- The turning outer wall of a sealed hub motor. It joins two end covers and carries a steel ring gear.
- Datum: inboard end face; lengths run outboard. The outboard end face is at 58.5 mm.
- Covers: spigots 153.9 mm across and 6.8 mm long enter both ends, each with an O-ring of 2 mm cord that stands 0.5 mm proud all round. Eight M4 x 14 screws a side on a 162 mm circle reach 10 mm in inboard, 8 mm outboard.
- Ring gear: 149.08 mm outside, from 39.5 to 51.5 mm. Its inboard face has four half-round notches, 4.1 mm across and 8.3 mm deep, on a 149 mm circle, midway between screws.
- A rotor 145 mm across turns inside up to 34.5 mm, and one of 142 mm up to 37.5 mm.
- Load: 120 N m from the gear, either way, and 20 N m of bending.
- Room outside: 200 mm.
- Outdoors, IP65; runs hot. 3,000 a year.

A plain ring with seats at both ends suits turning from tube, which needs no die. I choose 6061-T6, 170 mm outside and 154 mm in the bore. The M4 threads then keep 2 mm of wall on each side, a little less at the mouths.

The gear's seat is bored to 149 mm, which gives a press of 0.08 mm. A step of 146.4 mm stops the gear at 39.5 mm and still clears the rotor. Aluminium grows more than steel, by about 0.0017 mm per kelvin here, so the press is gone 47 K above room temperature. Four 4.1 mm half-round seats therefore take round keys. They start 2 mm behind the stop, so that a 10 mm key enters the gear by 8 mm. Each carries 120 / 0.0745 / 4 = 403 N.

Both mouths open by 0.55 mm over 1.3 mm, to squeeze the O-rings in without cutting them. Threads are 12 mm deep in 15 mm holes. Outside, the drum is powder coated.

CAD program (build123d, mm):

```python
"""Drum. Z runs outboard along the axle; the inboard end face, the brief's datum, is at Z = 8."""

import math
from build123d import *

DRUM_D, DRUM_Z0, DRUM_Z1, DRUM_BORE = 170, 8, 66.5, 154
SCREW_CIRCLE = 162
SCREW_COUNT = 8
SCREW_D = 4
SCREW_THREAD = 12
SCREW_DRILLED = 15
SPIGOT_LENGTH = 6.8
ORING_RAMP = (0.55, 1.3)
GEAR_Z0 = 47.5
RING_D = 149
RING_STOP_D = 146.4
RING_PINS = 4
RING_PIN_Z = GEAR_Z0 - 2
RING_PIN_ANGLE = 22.5
RING_PIN_SEAT = 4.1
UP = (Align.CENTER, Align.CENTER, Align.MIN)
DOWN = (Align.CENTER, Align.CENTER, Align.MAX)


def spans(points, closed=True):
    """An outline as (start, end, radius, middle): radius 0 is a line, above 0 an arc that turns left."""
    out, marks = [], []
    for k, point in enumerate(points):
        here, corner = Vector(*point[:2]), point[2] if len(point) > 2 else 0
        if not corner or not closed and k in (0, len(points) - 1):
            marks.append((here, here, 0, None))
            continue
        back = (Vector(*points[k - 1][:2]) - here).normalized()
        ahead = (Vector(*points[(k + 1) % len(points)][:2]) - here).normalized()
        half = math.acos(back.dot(ahead)) / 2
        cut = corner / math.tan(half) if corner > 0 else -corner
        middle = here + (back + ahead).normalized() * (corner / math.sin(half) - corner)
        marks.append((here + back * cut, here + ahead * cut, math.copysign(corner, ahead.cross(back).Z) if corner > 0 else 0, middle))
    for k, (a, b, radius, middle) in enumerate(marks):
        if (b - a).length > 1e-6:
            out.append(((a.X, a.Y), (b.X, b.Y), radius, (middle.X, middle.Y)))
        after = marks[(k + 1) % len(marks)][0]
        if (closed or k < len(marks) - 1) and (after - b).length > 1e-6:
            out.append(((b.X, b.Y), (after.X, after.Y), 0, None))
    return out


def curves(points, closed=True):
    return [Edge.make_three_point_arc(a, middle, b) if radius else Edge.make_line(a, b) for a, b, radius, middle in spans(points, closed)]


def sketch(points, plane=Plane.XZ):
    """The face inside an outline; on the XZ plane its points are (radius, z)."""
    with BuildSketch(plane) as face:
        make_face(curves(points))
    return face.sketch


RING_SEAT_Z = DRUM_Z1 - SPIGOT_LENGTH - 0.2
DRUM_OPEN_BORE = [(DRUM_BORE / 2 + ORING_RAMP[0], DRUM_Z0), (DRUM_BORE / 2, DRUM_Z0 + ORING_RAMP[1]),
                  (DRUM_BORE / 2, GEAR_Z0 - 7), (RING_STOP_D / 2, GEAR_Z0 - 3), (RING_STOP_D / 2, GEAR_Z0)]
DRUM_GEAR_BORE = [(RING_D / 2, GEAR_Z0), (RING_D / 2, RING_SEAT_Z, -0.3), (DRUM_BORE / 2, RING_SEAT_Z),
                  (DRUM_BORE / 2, DRUM_Z1 - ORING_RAMP[1]), (DRUM_BORE / 2 + ORING_RAMP[0], DRUM_Z1)]
DRUM_OUTSIDE = [(DRUM_D / 2, DRUM_Z1, -0.8), (DRUM_D / 2, DRUM_Z0, -0.3)]

with BuildPart() as drum:
    revolve(sketch(DRUM_OPEN_BORE + DRUM_GEAR_BORE + DRUM_OUTSIDE), Axis.Z)
    for z, align in ((DRUM_Z0, UP), (DRUM_Z1, DOWN)):
        with Locations((0, 0, z)), PolarLocations(SCREW_CIRCLE / 2, SCREW_COUNT):
            Cylinder(SCREW_D / 2, SCREW_THREAD, align=align, mode=Mode.SUBTRACT)
            Cylinder(3.3 / 2, SCREW_DRILLED, align=align, mode=Mode.SUBTRACT)
    with Locations((0, 0, RING_PIN_Z)), PolarLocations(RING_D / 2, RING_PINS, start_angle=RING_PIN_ANGLE):  # seats of the round keys
        Cylinder(RING_PIN_SEAT / 2, DRUM_Z1 - RING_PIN_Z, align=UP, mode=Mode.SUBTRACT)

result = drum.part
```
